An emergency stop button at the front of a warehouse robot needs a firm backing, since the plastic panel round it must not take the blow. Datum: the point below the button's axis, level with the top of a steel seat, in the plane that the button's cup bears on.
- Button: standard 22 mm type, axis level and 48 mm above the seat. It clamps a plastic cup, 2 mm thick at its floor, against this part, and its contacts stick out behind.
- Seat: flat steel with two M4 threads. The flat begins 33 mm inward of the datum, and nearer toward the left. Seen from outside, both are left of the axis: one 1.9 mm left and 43.5 mm inward, the other 26.2 mm left and 14.3 mm inward.
- A slap pushes the button inward with 300 N.
- Dry indoor air; 1,500 a year.

The slap bends the part where its upright meets its foot: 300 N × 48 mm = 14.4 N m. An angle of 4 mm sheet, 70 mm wide, has 70 × 4²/6 = 187 mm³ there, so the stress is 77 MPa. S235 takes that well, and one laser cut and one bend shape the part without a die of its own.

The foot runs 54 mm inward, under the button's contacts, and reaches 10.5 mm past the farther screw. A push on the button presses its inner edge down on the seat. The nearer screw is 14.3 mm from the front face, so its head clears the inside bend, which ends at 8 mm.

The upright is 70 mm high. This leaves about 11 mm of steel above the 22.3 mm button hole. The foot's two holes are 4.5 mm, drilled in a jig, and give the M4 screws a little play to centre the button. Powder coat keeps off rust.

The model, in build123d:

```python
"""Front stop bracket."""

from build123d import *

STOP_A, STOP_Z, STOP_R, STOP_HOLE = 39.8, 156, 493, 22.3  # IEC 60947-5-1 panel hole
CUP_T = 2
CASTOR_X = 230
CASTOR_Y = 345
CASTOR_H = 100
SEAT_T = 8
SEAT_Z = CASTOR_H + SEAT_T
SEAT_TAPS = (55, 38, 25)  # from the seat's middle; the first two place this part's M4 threads
SHEET = 4
FRONT_STOP_FOOT = (70, 54)
STOP_TOP = STOP_Z + 22


def rounds(spots, d, z0, z1, mode=Mode.ADD):
    """Upright cylinders from z0 to z1, in the part being built."""
    add([Solid.make_cylinder(d / 2, z1 - z0, Plane((x, y, z0))) for x, y in spots], mode=mode)


def holes(spots, d, z0, z1):
    rounds(spots, d, z0, z1, Mode.SUBTRACT)


def cross_hole(at, along, d, depth):
    add(Solid.make_cylinder(d / 2, depth, Plane(at, z_dir=along)), mode=Mode.SUBTRACT)


def angle_section(foot, height, t):
    """Sheet bent once, in the YZ plane, with its heel at the origin."""
    with BuildSketch(Plane.YZ) as section:
        Polygon((0, 0), (foot, 0), (foot, t), (t, t), (t, height), (0, height), align=None)
        fillet(section.vertices().sort_by_distance((t, t, 0))[0], t)
        fillet(section.vertices().sort_by_distance((0, 0, 0))[0], 2 * t)
    return section.sketch


FRONT_STOP_PLACE = Rot(0, 0, 180 + STOP_A) * Pos(0, CUP_T - STOP_R, SEAT_Z)
FRONT_STOP_HOLES = [tuple((FRONT_STOP_PLACE.inverse() * Pos(-CASTOR_X - SEAT_TAPS[0], CASTOR_Y + y)).position)[:2] for y in (0, SEAT_TAPS[1])]
z = SEAT_Z
foot = FRONT_STOP_FOOT
screws = FRONT_STOP_HOLES

section = angle_section(foot[1], STOP_TOP - z, SHEET)
with BuildPart() as bracket:
    extrude(section, foot[0] / 2, both=True)
    cross_hole((0, 0, STOP_Z - z), (0, 1, 0), STOP_HOLE, SHEET)
    holes(screws, 4.5, 0, SHEET)

result = bracket.part
```
